A sweeping brush on a cleaning robot is driven through a small gearbox. Design the lid that closes it and carries the motor on top.

Datum: brush axis at the case's rim; x forward, y left, z up.
- Two 2 mm gear pins rise 2.1: the slow one at (0, −16.8), the fast one at (8.1, −29.8). Their spacing scatters by ±0.12. Side loads at a jam: 20 N and 6 N, shared with the case.
- The brush gear's nylon journal, 6 across, rises 1.5 at (0, 0) and needs a bearing.
- Motor axis (17.0, −19.2): can 32 across, pilot 6.2 × 1.9, two M2.5 threads 22 apart and 3.5 deep, screw heads 2.1 high. The shaft reaches 8 from the motor's face and must end at least 4 below the rim.
- The case offers 2.45 holes at (−16.2, −10) and (20.1, −36.8), and passes 2.6 mm screws at (19, 3) and (−14, −29).
- The outer edge of the case's rim is a belt line round four circles: radius 15.75 at the brush axis, 14.25 at the slow pin, 12.75 at the fast pin and 8.45 at the motor axis. The rim is 1.4 wide, and the gears end 0.3 below it.
- Yearly need: 60,000.

The journal needs a bearing, so the lid is moulded in acetal and the nylon runs directly in a 6.2 hole.

Two close round seats would not go over pins that scatter by 0.12. The slow, most loaded pin gets a round seat of 2.02, which locates the lid. The fast pin gets a slot 2.02 × 2.32 that points at it. The slot takes ±0.17 along the line and still holds the pin across it. Cones at the mouths lead the pins in.

The pins stand 2.1 above the rim, where nobody can see them during assembly. Two pointed pegs reach 4 below the lid, so they enter the case's holes before the pins arrive.

The plate is 1.8 thick, but 3.5 under the motor. That sinks the screw heads by 2.2, clear of the gears, and leaves 1.3 to clamp. The shaft then ends 4.5 below the rim.

CAD program (CadQuery, mm):

```python
"""Left brush lid. X and y start at the middle of the robot and z at the case's underside, so the brief's datum lies at (80, 101, 10.9)."""

from math import acos, atan2, cos, degrees, dist, radians, sin
import cadquery as cq

DRAFT, RIB_DRAFT = 1, 0.6
LEAD_IN = 0.4
SMALL = 2.2
MEDIUM = 2.6
LARGE = 2.9
CLEAR = {SMALL: 2.5, MEDIUM: 2.9, LARGE: 3.2}
BOSS = {SMALL: 4.6, MEDIUM: 5.4, LARGE: 6}
MODULE = 0.6
SHIFT = 0.25
PINION = 12
SECOND = 34
THIRD = 39
FINAL = 44
CASE_DEPTH, LID_T = 10.9, 1.8
LID_TOP = CASE_DEPTH + LID_T
PIN_D = 2
PIN_LENGTH = 12
PIN_Z = 1
PEG_D, PEG_LENGTH = 2.2, 4
SEAT_PLAY, SEAT_FLOAT, SEAT_CONE = 0.02, 0.15, 0.5  # a gear pin's seat in a lid: its play, the float each way of a slotted one, and its lead-in
MOTOR_PILOT = 6.2
MOTOR_D = 32
MOTOR_HOLES = 22
PITCHES = {teeth: MODULE * (PINION + teeth) / 2 for teeth in (SECOND, THIRD, FINAL)}
BRUSH_AT = (80, 101)
SIDE_ANGLES = (-90, -58, 50)
SIDE_SEAT = 14.4
SIDE_SCREWS = [(99, 104), (66, 72)]
SIDE_MOTOR_TURN = 110
SIDE_PEGS = [(63.8, 91), (100.1, 64.2)]


def polar(r, angle, about=(0, 0)):
    return about[0] + r * cos(radians(angle)), about[1] + r * sin(radians(angle))


def level(z):
    return cq.Workplane("XY", origin=(0, 0, z))


def discs(d, centres, z0, z1, draft=0):
    """Round prisms that have their diameter at z0 and narrow by the draft toward z1."""
    return level(z0).pushPoints(centres).circle(d / 2).extrude(z1 - z0, taper=draft)


def wrap(z, *circles):
    """The belt line at z round circles (centre, radius) that are listed anticlockwise."""
    runs = []
    for (a, ra), (b, rb) in zip(circles, circles[1:] + circles[:1]):
        out = degrees(atan2(b[1] - a[1], b[0] - a[0]) - acos((ra - rb) / dist(a, b)))
        runs.append((polar(ra, out, a), polar(rb, out, b)))
    belt = level(z).moveTo(*runs[0][0])
    for (_, end), (following, _) in zip(runs, runs[1:] + runs[:1]):
        belt = belt.lineTo(*end).tangentArcPoint(following, relative=False)
    return belt.close()


def tip_r(teeth):
    return MODULE * (teeth / 2 + 1 + (SHIFT if teeth == PINION else -SHIFT))


def train(start, pitches, angles):
    """The axes of a gear train, each a pitch from the last in its direction."""
    axes = [start]
    for pitch, angle in zip(pitches, angles):
        axes.append(polar(pitch, angle, axes[-1]))
    return axes


SIDE_TRAIN = train(BRUSH_AT, [PITCHES[FINAL], PITCHES[THIRD], PITCHES[SECOND]], SIDE_ANGLES)  # brush, two clusters, motor
SIDE_MOTOR_SCREWS = [polar(r, SIDE_MOTOR_TURN, SIDE_TRAIN[-1]) for r in (MOTOR_HOLES / 2, -MOTOR_HOLES / 2)]


def pin_seats(z, pins, width):
    """The seat of the slowest pin is round and locates the lid, the last is a slot that points at it."""
    first, last = pins
    angle = degrees(atan2(last[1] - first[1], last[0] - first[0]))
    return (
        level(z)
        .pushPoints([first])
        .circle(width / 2)
        .pushPoints([last])
        .slot2D(2 * SEAT_FLOAT + width, width, angle)
    )


def side_outline(z, grow):
    brush, third, second, motor = SIDE_TRAIN
    return wrap(
        z,
        (brush, tip_r(FINAL) + grow),
        (third, tip_r(THIRD) + grow),
        (second, tip_r(SECOND) + grow),
        (motor, tip_r(PINION) + 2 + grow),
    )


def side_ears(z):
    return wrap(z, (SIDE_SCREWS[0], 3.5), (SIDE_SCREWS[1], 3.5))


motor = SIDE_TRAIN[-1]
pins = SIDE_TRAIN[1:-1]
peg_shoulder = CASE_DEPTH - PEG_LENGTH + 1.2

# A flat lid with a raised motor seat; its two pointed pegs find the case first
lid = (
    discs(MOTOR_D - 1, [motor], CASE_DEPTH, SIDE_SEAT, DRAFT)
    .union(side_outline(CASE_DEPTH, 2.1).extrude(LID_T, taper=DRAFT))
    .union(side_ears(CASE_DEPTH).extrude(LID_T, taper=DRAFT))
    .union(discs(BOSS[SMALL], SIDE_PEGS, CASE_DEPTH, LID_TOP, DRAFT))
    .union(discs(5, pins, LID_TOP - 0.5, LID_TOP + 1.3, 10))
    .union(discs(PEG_D, SIDE_PEGS, CASE_DEPTH, peg_shoulder))
    .union(discs(PEG_D, SIDE_PEGS, peg_shoulder, CASE_DEPTH - PEG_LENGTH, 28))
)

# Blind, coned seats that carry the gear pins' other ends, and the lid's screws
lid = (
    lid.cut(pin_seats(0, pins, PIN_D + SEAT_PLAY).extrude(PIN_Z + PIN_LENGTH + 0.1))
    .cut(pin_seats(CASE_DEPTH, pins, PIN_D + 2 * SEAT_CONE).extrude(SEAT_CONE + 0.1, taper=45))
    .cut(discs(CLEAR[MEDIUM], SIDE_SCREWS, 0, LID_TOP + 1))
)

# The brush's shaft, then the motor's pilot and screws
result = (
    lid.cut(discs(6.2, [BRUSH_AT], 0, SIDE_SEAT))
    .cut(discs(6.2 + 2 * LEAD_IN, [BRUSH_AT], CASE_DEPTH, CASE_DEPTH + LEAD_IN + 0.1, 45))
    .cut(discs(MOTOR_PILOT + 0.15, [motor], SIDE_SEAT, 0, RIB_DRAFT))
    .cut(discs(5.4, SIDE_MOTOR_SCREWS, 0, CASE_DEPTH + 2.2))
    .cut(discs(2.7, SIDE_MOTOR_SCREWS, 0, SIDE_SEAT))
)
```
